One terminal of a battery box, fitted by hand over a plastic wall. Datum: the wall's mid-plane at its top edge, mm.
- The wall is 1.05 thick at the top and thickens by 1.2 degrees a side. Lugs leave 9.6 free along it.
- A window through the wall, 3.6 wide, has its upper edge 8.75 down.
- The cell's axis is 4.75 down. The contact must touch a flat or a button top, or carry a soldered coil spring of 7.6 inside diameter.
- Thrust is up to 13 N; current is 1 A, with peaks of 5 A.
- On the side away from the cell, an upright wire or switch lug is soldered on, above the wall. The wire is 0.8 thick, 2.8 from the mid-plane and 2.4 off the middle. The lug is 0.8 wide, its near face 4.2 from the mid-plane, 1.6 off the middle.
- A lid closes 5 above the wall.
- It must not lift out when cells are pulled. 10,000 a year.

It has to conduct, spring and take solder. Nickel-plated brass does all three, and a strip 0.38 mm thick and 9 mm wide adds less than a milliohm. Stamping suits the numbers, with the legs folded over a mandrel.

The shape is a clip with a 1.1 mm throat. It slides on freely at the top, then the wall's taper spreads the legs by about 0.4 mm and they grip. The cell side has the long leg, 13.4 mm, since it must reach past the cell's axis to the window. There a lanced barb springs out under the window's edge and locks the clip. The other leg needs only 8 mm.

A pole 5 mm across is raised 0.8 mm toward the cell. It reaches a flat top, and its 6.6 mm base centres the spring.

Part of the crown runs on as a tag, 4.2 mm out from the mid-plane. The wire goes through its 1.5 mm eye, and the lug is soldered against its end. It stands free of the plastic, with a relief cut beside it, so the iron doesn't touch the wall.

The model, in OpenSCAD:

```openscad
/* Cell contact. Part of the crown runs on as a solder tag, which stands free above the box's rim.
z = 0 is the underside of the crown, which sits 0.25 above the wall's top edge. CELL_Z, FIN_TOP and BARB_Z are heights
over the underside of the box: of the cell's axis, the crown's underside and the barb's root. */

$fn = 96;
eps = 0.01;

CELL_Z = 11.2;
FIN_TOP = 16.2;
CONTACT_T = 0.38;
CONTACT_W = 9;
CONTACT_GAP = 1.1;
CONTACT_R = 0.4;
CONTACT_LEGS = [13.4, 8];
POLE_D = 5;
POLE_H = 0.8;
BARB_W = 2.6;
BARB_L = 3;
BARB_RISE = 8;
BARB_Z = 4;
SOLDER_TAG = [4.2, 3.5];
TAG_RELIEF = 0.8;
TAG_EYE = 1.5;
TAG_EYE_X = 2.8;
TAG_EYE_Y = (CONTACT_W - SOLDER_TAG[1]) / 2;

inner = CONTACT_GAP / 2;
outer = inner + CONTACT_T;
barb_root = BARB_Z - FIN_TOP;
bend = inner - CONTACT_R;
edge = CONTACT_W / 2 - SOLDER_TAG[1];

// The strip's section: x across the bulkhead, y up.
module profile() {
    long = CONTACT_LEGS[0];
    difference() {
        offset(r = CONTACT_R + CONTACT_T) core();
        offset(r = CONTACT_R) core();
        translate([-outer - eps, -3 * long])
            square([outer + eps, 3 * long - CONTACT_LEGS[0]]);
        translate([0, -3 * long])
            square([outer + eps, 3 * long - CONTACT_LEGS[1]]);
    }
}

// The area between the centres of the bends.
module core() {
    translate([-bend, -2 * CONTACT_LEGS[0]])
        square([2 * bend, 2 * CONTACT_LEGS[0] - CONTACT_R]);
}

// A cone toward the cell, its base on the leg's face at x = -face.
module pole(face) {
    translate([-face, 0, CELL_Z - FIN_TOP])
        rotate([0, -90, 0])
            rotate_extrude()
                polygon([
                    [0, -eps],
                    [POLE_D / 2 + POLE_H, -eps],
                    [POLE_D / 2 + POLE_H, 0],
                    [POLE_D / 2, POLE_H],
                    [0, POLE_H]
                ]);
}

// A contact over a bulkhead of the box, z = 0 under its crown. Its long leg, at -X, has the pole toward the cell and the barb toward the bulkhead.
module clip() {
    difference() {
        union() {
            rotate([90, 0, 0])
                linear_extrude(CONTACT_W, center = true)
                    profile();
            pole(outer);
        }
        pole(inner);
        translate([-outer - eps, -(BARB_W + 0.04) / 2, barb_root])
            cube([CONTACT_T + 2 * eps, BARB_W + 0.04, BARB_L + 0.04]);
    }
    translate([-inner - CONTACT_T / 2, 0, barb_root])
        rotate([0, BARB_RISE, 0])
            translate([-CONTACT_T / 2, -BARB_W / 2, -0.1])
                cube([CONTACT_T, BARB_W, BARB_L + 0.1]);
}

module solder_tag() {
    difference() {
        translate([bend - eps, edge, 0])
            cube([SOLDER_TAG[0] - bend + eps, SOLDER_TAG[1], CONTACT_T]);
        translate([TAG_EYE_X, TAG_EYE_Y, -eps])
            cylinder(d = TAG_EYE, h = CONTACT_T + 2 * eps);
    }
}

difference() {
    clip();
    translate([bend, edge - TAG_RELIEF, -CONTACT_LEGS[0]])
        cube([SOLDER_TAG[0] - bend, CONTACT_W, CONTACT_LEGS[0] + CONTACT_T + eps]);
}
solder_tag();
```
